One blade of a two-bladed folding propeller, which turns anticlockwise seen from above. Six go on each machine, so 12,000 a year, and they must be cheap enough to replace after a crash.

The blade swings on an upright 7.94 mm pin, 24 mm from the rotor's axis, and has 6.5 mm of height between its washers. The washers are 18 mm across. It should swing more than 90 degrees each way; two posts 6 mm thick stand 15 mm inward from the pin and 7.5 mm to either side. The next rotor's axis is 700 mm away, so keep the tip within 300 mm of the pin.

Each blade lifts 20 N at 3,800 rpm in hover and 58 N at 6,300 rpm in a gust.

At 6,300 rpm the blade's own pull and its 58 N of lift both load the root. I estimate the pull at 2 kN at the pin. The eye is 23 mm across and 6.5 thick with an 8.15 mm bore, which leaves 14.85 x 6.5 = 97 mm² and about 21 MPa. It also clears the posts as it swings. The neck leaves the eye as a rounded bar 22 mm wide and 6.4 thick, with no waist where it would crack.

The lift acts about 170 mm out from the pin, which makes 10 N·m. Across the eye (14.85 x 6.5² / 6 = 105 mm³) that would be 95 MPa if the blade were stiff. But it is limber, and the pull holds it nearly straight. With 6 GPa and 330 mm⁴ in the neck, about 58 x √(6,000 x 330 / 2,000) = 1,800 N·mm stays at the root, or 17 MPa. Pull and lift together come to roughly 40 MPa, and moist PA6-GF30 breaks at about 100. But at the edge of the bore the pull's 21 MPa rises about threefold, which with the bending makes 80 MPa or more and leaves little to spare. So soak the first blades until they are moist, since dry ones are much stronger, and run them at 6,300 rpm under full lift, behind a guard, before any fly. Then look for cracks at the bore.

Injection moulding in PA6-GF30 repeats the same twist and weight at a low price a blade.

The tip is 268 mm from the pin. The chord is widest, 52.6 mm (50 mm seen from above), about a quarter of the way out. From there the pitch falls from 18 to 8 degrees, because the air meets the faster tip at a flatter angle. Thickness drops to 1.4 mm at the tip, which keeps the pull down.

CAD program (CadQuery, mm):

```python
"""Blade anticlockwise."""

import math
import cadquery as cq

HUB_GAP = 10
PIVOT_D = 8
BLADE_WASHER = (18, 8.2, 1.4)
WAVE_GAP = 0.7
BLADE_EYE_D, BLADE_EYE_T, BLADE_LAND = 23, HUB_GAP - 2 * BLADE_WASHER[2] - WAVE_GAP, 0.9
BLADE_ROWS = [  # from the pivot, leading edge, trailing edge, pitch angle, thickness
    (2, 11, -11, 0, 6.4), (7, 11, -11, 0, 6.4), (13, 11, -11, 1, 6.4), (23, 12, -16, 7, 6.3), (35, 15, -25, 15, 6), (48, 17, -32, 18, 5.2),
    (66, 18, -32, 18, 4.6), (95, 17, -28, 16, 4), (130, 16, -24, 14, 3.5), (170, 14, -20, 12, 3),
    (210, 12, -16, 10, 2.5), (240, 10, -13, 9, 2.1), (258, 8, -11, 8, 1.8), (268, 4, -9, 8, 1.4)]


def slope(angle):
    return math.tan(math.radians(angle))


def chord_z(y, row):
    """Height of a blade's chord at y; the middle of the section stays near the pivot's level."""
    return y * slope(row[3]) - (row[4] - BLADE_LAND) * 0.3 * min(row[3] / 10, 1)


def blade_section(row, hand):
    """A flat-bottomed aerofoil; toward the root it fills out to a rounded bar."""
    x, lead, trail, angle, thick = row
    camber, fullness = (root + (foil - root) * min(angle / 8, 1) for root, foil in ((0.5, 0.85), (0.4, 1)))
    shape = [(0, 0), (0.06, 0.52), (0.18, 0.88), (0.35, 1), (0.6, 0.82), (0.82, 0.44), (1, 0)]
    sides = []
    for way, share in ((1, camber), (-1, 1 - camber)):
        points = []
        for t, full in shape:
            y = lead + (trail - lead) * t
            height = BLADE_LAND / 2 + share * (thick - BLADE_LAND) * full ** fullness
            points.append(cq.Vector(x, hand * y, chord_z(y, row) + way * height))
        sides.append(points)
    upper, lower = (cq.Edge.makeSpline(points, parameters=[t ** 0.75 for t, _ in shape]) for points in sides)
    return cq.Wire.assembleEdges([
        upper,
        cq.Edge.makeLine(sides[0][-1], sides[1][-1]),
        lower,
        cq.Edge.makeLine(sides[1][0], sides[0][0]),
    ])


hand = 1

blade = cq.Workplane(obj=cq.Solid.makeLoft([blade_section(row, hand) for row in BLADE_ROWS]))
eye = cq.Workplane("XY", origin=(0, 0, -BLADE_EYE_T / 2)).circle(BLADE_EYE_D / 2).extrude(BLADE_EYE_T)
bore = cq.Workplane("XY", origin=(0, 0, -BLADE_EYE_T / 2)).circle((PIVOT_D + 0.15) / 2).extrude(BLADE_EYE_T)

result = blade.union(eye).cut(bore)
```
